The cells of a children's toy sit in an open-topped box, and this piece closes it so that only a screwdriver opens it; toy safety rules also want the screw to stay with it. From the box's middle, the opening is a recess 30.8 by 56 mm and 1.5 mm deep. At one end a 6 mm wide lug, rounded about a point 30.4 mm out, carries an M2 brass insert at that point. The bought screw is M2 × 6, with a 1.4 mm waist 3 mm long under its head. The other end wall, 1.6 mm thick with its outer face 29 mm out, has a window 6.4 mm wide and 1.3 mm high just below the recess floor. Beyond 23.3 mm at that end, two ears reach 1.6 mm in from the sides, 16.4 mm from the middle. A rod crosses there, 1.1 mm above the box's rim. Yearly need: 100,000.

One screw is quickest for a parent, so the far end hooks in. A tongue, 6 mm wide and 1 mm thick, sits under the plate and reaches into the window. With 0.3 mm of height to spare there, the lid can go in on a slant under the rod and then swing down.

The plate is 1.5 mm thick, flush with the rim, and 0.2 mm smaller than the recess all round. Its corners are notched round the ears, and a rounded tab covers the lug.

The screw hole is 1.6 mm: smaller than the M2 thread, larger than the 1.4 mm waist. The screw is driven through once at the factory; after that its waist turns freely and it can't drop out. As it is undone, its thread lifts the lid.

It is moulded in ABS, parted at the underside. The gate is on the tongue's tip. That ends flush with the box's outer face, so the mark is trimmed flush; left on, it would stand out of the window, where a child can touch it.

CAD program (CadQuery, mm):

```python
"""Battery lid. The screw is driven once through the small hole; then its waist turns freely there. As it is undone, its thread lifts the lid."""

import cadquery as cq

PLAY = 0.2
WALL = 1.5
CORNER = 0.5
SPAN = (26.5, 37.5, 53, 75)  # grid of the toy's rod frame, which places the ears; each is the diagonal of the one before
BOX_AT, BOX, BOX_WALL = cq.Vector(0, 52.4, 14.5), cq.Vector(32.8, 58, 18), 1.6
EAR_D = 6.6
LID_RIM = 1
LID_SCREW_Y = -30.4
LUG_D = 6
TONGUE = 1
TONGUE_WINDOW = (6.4, 1.3)
LID_HOLE = 1.6
EAR = cq.Vector(0, SPAN[0] + SPAN[2], SPAN[0]) - BOX_AT


def lid_plate(gap):
    """Its rear corners are notched round the ears."""
    plate = (
        cq.Workplane("XY")
        .rect(BOX.x - 2 * (LID_RIM + gap), BOX.y - 2 * (LID_RIM + gap))
        .extrude(WALL)
        .edges("|Z")
        .fillet(2 * CORNER)
    )
    lug_d = LUG_D + PLAY - 2 * gap
    lug = (
        cq.Workplane("XY")
        .center(0, -BOX.y / 2)
        .slot2D(2 * (-BOX.y / 2 - LID_SCREW_Y) + lug_d, lug_d, 90)
        .extrude(WALL)
    )
    notches = (
        cq.Workplane("XY")
        .pushPoints([(-BOX.x / 2, EAR.y), (BOX.x / 2, EAR.y)])
        .rect(2 * (BOX_WALL + gap), EAR_D + 2 * (CORNER + gap))
        .extrude(WALL)
        .edges("|Z")
        .fillet(CORNER)
    )
    return plate.union(lug).cut(notches)


tongue = (
    cq.Workplane("XY")
    .center(0, BOX.y / 2 - 3 * BOX_WALL / 2)
    .rect(TONGUE_WINDOW[0] - 2 * PLAY, 3 * BOX_WALL)
    .extrude(-TONGUE)
    .edges("|Z")
    .fillet(CORNER)
)

result = (
    lid_plate(PLAY)
    .union(tongue)
    .faces(">Z")
    .workplane(origin=(0, LID_SCREW_Y, 0))
    .hole(LID_HOLE)
)
```
